- Fixed deck above a forklift's steered drive unit. Datum: steering axis; z from the floor.
- Below: slewing ring, 266 mm outside, top at z 343, eight M8 threads on a 244 mm circle from 22.5°. The motor's 206 mm flange turns in the middle.
- Two supports, tops at z 340: M10 at x -135, -5, 125, y ±215.
- A 112-tooth ring gear, module 2.5, meshes with two 20-tooth pinions, at 135° (gear motor, 50 mm nose) and 225° (encoder, 58 mm nose). Each unit has four M6 screws on a 66 mm square.
- A turning lever, 20 mm wide, underside z 367, radius 79 to 156, must meet 12 mm stop pins at ±95°.
- Cable clamp centred at x 75, y 256, 21 mm from its seat; two M6, 40 mm apart along x.
- Hoisted by two M10 eyes.
- Load: 10 kN upward.
- Room: x -177 to 190.
- 200 a year.

Gear mesh is the exacting part of this plate. The pinions must stand 165 mm from the steering axis, so the slewing ring's register and both nose bores are milled in one set-up. Everything else is laser-cut, reamed, countersunk or tapped in 20 mm S235, then painted. Register, nose bores, pin holes and threads are masked, since a coat of 0.06 mm would take 0.12 mm from the register's 0.06 mm of play.

The register is 266.06 mm across and 3 mm deep. Inside it a 212 mm opening leaves 3 mm round the motor's flange.

The ring's M8 screws are countersunk. Cap heads would stand 8 mm above the deck at z 360, and the lever sweeps over them at z 367.

Stop pins are pressed in at 146 mm radius and ±101.3°, which allows for half the lever and half the pin. The far edge lies at y 235, so the cable clamp screws straight onto it. Lifting threads are at y ±178.

Each side carries 5 kN. Spread round the ring's 244 mm circle, it acts on average 78 mm from the middle, and the support holds at 215 mm. So 5 kN x 137 mm, or 685 N m, bends the plate across the 212 mm opening, its weakest section. There 131 mm of width is left; taken as 17 mm thick throughout, as over the register, that gives roughly 109 MPa, under half the 225 MPa at which S235 of this thickness yields.

The model, in CadQuery:

```python
"""Drive plate. The slewing ring's register and the two bores, which set the gears' centres, are cut in one set-up."""

import math
import cadquery as cq

PRESS = 0.03
PLAY = 0.06
WALL = 8
MID_X = 560
BAY_X = MID_X + WALL
BEARER_Y = 205
BEARER_T = 20
STEER_X, STEER_RANGE = 745, 90
GEARBOX_TOP, GEAR_W, GEAR_LAND, SLEW_H = 290, 22, 3, 28
SLEW_RACE = 206
SLEW_D = 266
SLEW_PCD_OUT = 244
REGISTER = 3
SLEW_Z = GEARBOX_TOP + GEAR_W + GEAR_LAND
SLEW_TOP = SLEW_Z + SLEW_H
DRIVE_PLATE_Z, DRIVE_PLATE_T = SLEW_TOP - REGISTER, 20
DECK_Z, DECK_W = DRIVE_PLATE_Z + DRIVE_PLATE_T, BEARER_Y + BEARER_T + 10  # the plate's top, and half its width
SIDES = (1, -1)
DRIVE_PLATE_SCREWS = [(x - STEER_X, s * (BEARER_Y + BEARER_T / 2)) for x in (610, 740, 870) for s in SIDES]
MODULE = 2.5
RING_TEETH = 112
PINION_TEETH = 20
CENTRES, PINION_ANGLE = MODULE * (RING_TEETH + PINION_TEETH) / 2, 135
PINION_AT = (CENTRES * math.cos(math.radians(PINION_ANGLE)), CENTRES * math.sin(math.radians(PINION_ANGLE)))
GEARHEAD_NOSE = 50
RING_ENCODER_D = 58
LEVER_W = 20
STOP_R = 146
STOP_D = 12
OVERTRAVEL = 5
STOP_ANGLE = STEER_RANGE + OVERTRAVEL + math.degrees(math.asin((LEVER_W + STOP_D) / 2 / STOP_R))
LOOP_END_X = 820
CABLE_CLAMP_PITCH = 40
PITCH = {3: 0.5, 4: 0.7, 5: 0.8, 6: 1, 8: 1.25, 10: 1.5, 12: 1.75, 16: 2, 20: 1.5}  # coarse, but for M20, which is fine
FREE = {3: 3.4, 4: 4.5, 5: 5.5, 6: 6.6, 8: 9, 10: 11, 12: 13.5, 16: 17.5}  # ISO 273 clearance holes

RING_ENCODER_AT = (PINION_AT[0], -PINION_AT[1])
GEARHEAD_HOLES = [(a * 33, b * 33) for a in SIDES for b in SIDES]
LIFTING_HOLES = [(0, s * 178) for s in SIDES]  # for two eye bolts
CABLE_CLAMP_HOLES = [(s * CABLE_CLAMP_PITCH / 2, 0) for s in SIDES]
CLAMP_SEAT = (LOOP_END_X - STEER_X, DECK_W, DECK_Z - DRIVE_PLATE_T / 2)
STEER_STOPS = [
    (STOP_R * math.cos(math.radians(a)), STOP_R * math.sin(math.radians(a))) for a in (STOP_ANGLE, -STOP_ANGLE)
]
DRIVE_BORES = [(PINION_AT, GEARHEAD_NOSE), (RING_ENCODER_AT, RING_ENCODER_D)]


def drive_plate_blank():
    x0, x1 = BAY_X + 4 - STEER_X, 170
    part = (
        cq.Workplane("XY", origin=(x0, -DECK_W, DRIVE_PLATE_Z))
        .box(x1 - x0, 2 * DECK_W, DRIVE_PLATE_T, centered=False)
        .edges("|Z")
        .fillet(15)
        .faces(">Z")
        .workplane(origin=(0, 0, DECK_Z))
        .hole(SLEW_RACE + 6)
        .pushPoints(DRIVE_PLATE_SCREWS)
        .hole(FREE[10])
        # For an ISO 10642 head, which lies flush.
        .polarArray(SLEW_PCD_OUT / 2, 22.5, 360, 8)
        .cskHole(FREE[8], 2 * 1.12 * 8, 90)
    )
    for centre, d in DRIVE_BORES:
        part = (
            part.pushPoints([centre])
            .hole(d)
            .pushPoints([(centre[0] + x, centre[1] + y) for x, y in GEARHEAD_HOLES])
            .hole(6)
        )
    part = part.pushPoints(STEER_STOPS).hole(STOP_D - PRESS).pushPoints(LIFTING_HOLES).hole(10)
    # A blind thread, with three pitches of core hole under it.
    return (
        part.faces(">Y")
        .workplane(origin=CLAMP_SEAT)
        .pushPoints(CABLE_CLAMP_HOLES)
        .hole(6, 12)
        .pushPoints(CABLE_CLAMP_HOLES)
        .hole(6 - PITCH[6], 12 + 3 * PITCH[6])
    )


result = (
    drive_plate_blank()
    .faces("<Z")
    .workplane(origin=(0, 0, DRIVE_PLATE_Z))
    .hole(SLEW_D + PLAY, REGISTER)
)
```
